Job: hold a 5 inch touch display against the inside of a robot's front wall, without stressing its glass and without rattling when the robot drops off a kerb.

All places are from the display's centre.
- The display is 121 × 76 mm and weighs 110 g.
- Four bosses of the wall, with M3 threads, stand at ±48 across and ±44 up and down. Their ends are 2 mm behind the display's back.
- Two strips of self-adhesive foam, 100 × 5 × 3 mm, go between this part and the display.
- The display's electronics and its two plugs stick out backwards. They lie within 44 mm sideways and 18 mm up and down, and must stay reachable.

The inside of the robot is dry, with plenty of room behind. We build ten a year.

A frame is enough, since only the display's edge may be pressed and its middle has to stay open. I print it flat in PETG, 3 mm thick.

The frame is 123 × 78 mm outside with a 107 × 62 mm window, so the electronics and both plugs pass with room for fingers. That leaves bars 8 mm wide, enough for the 5 mm foam strips along the top and bottom.

Four rounded ears, 10 mm wide, reach out to the bosses, with 3.4 mm holes for M3 screws. The frame comes to rest on the bosses' ends. The screws therefore can't press harder on the glass, however hard they are tightened: at the ears the foam is squeezed from 3 to 2 mm. Midway between the ears the 8 × 3 mm bars bow back, by about 0.5 mm with a firm foam (40 kPa when squeezed by a third), so there it is squeezed only to about 2.5 mm. The two strips together still press with over 20 N, against the display's weight of 1.1 N. That squeeze also takes up differences in the display's thickness and stops the rattle.

CAD program (build123d, mm):

```python
"""Display clamp."""

import math
from build123d import *

display_size = (121, 76)
clamp_t, clamp_screws = 3, (48, 44)
clearance_d = {2.2: 2.6, 2.9: 3.4, 3: 3.4, 4: 4.5, 5: 5.5}
DOWN = (Align.CENTER, Align.CENTER, Align.MAX)
SIDES = (1, -1)
HERE = Location()


def on(place, spots, z=0):
    return [place * Pos(x, y, z) for x, y in spots]


CLAMP_SPOTS = [(s * clamp_screws[0], e * clamp_screws[1]) for s in SIDES for e in SIDES]


def holes(places, d, depth):
    with Locations(*places):
        Cylinder(d / 2, depth, align=DOWN, mode=Mode.SUBTRACT)


w, h = display_size
with BuildPart() as clamp:
    with BuildSketch():
        RectangleRounded(w + 2, h + 2, 3)
        with Locations(*[(x, math.copysign(h / 2, y)) for x, y in CLAMP_SPOTS]):
            SlotCenterToCenter(2 * clamp_screws[1] - h, 10, rotation=90)
        RectangleRounded(w - 14, h - 14, 3, mode=Mode.SUBTRACT)
    extrude(amount=clamp_t)
    holes(on(HERE, CLAMP_SPOTS, clamp_t), clearance_d[3], clamp_t)

result = clamp.part
```
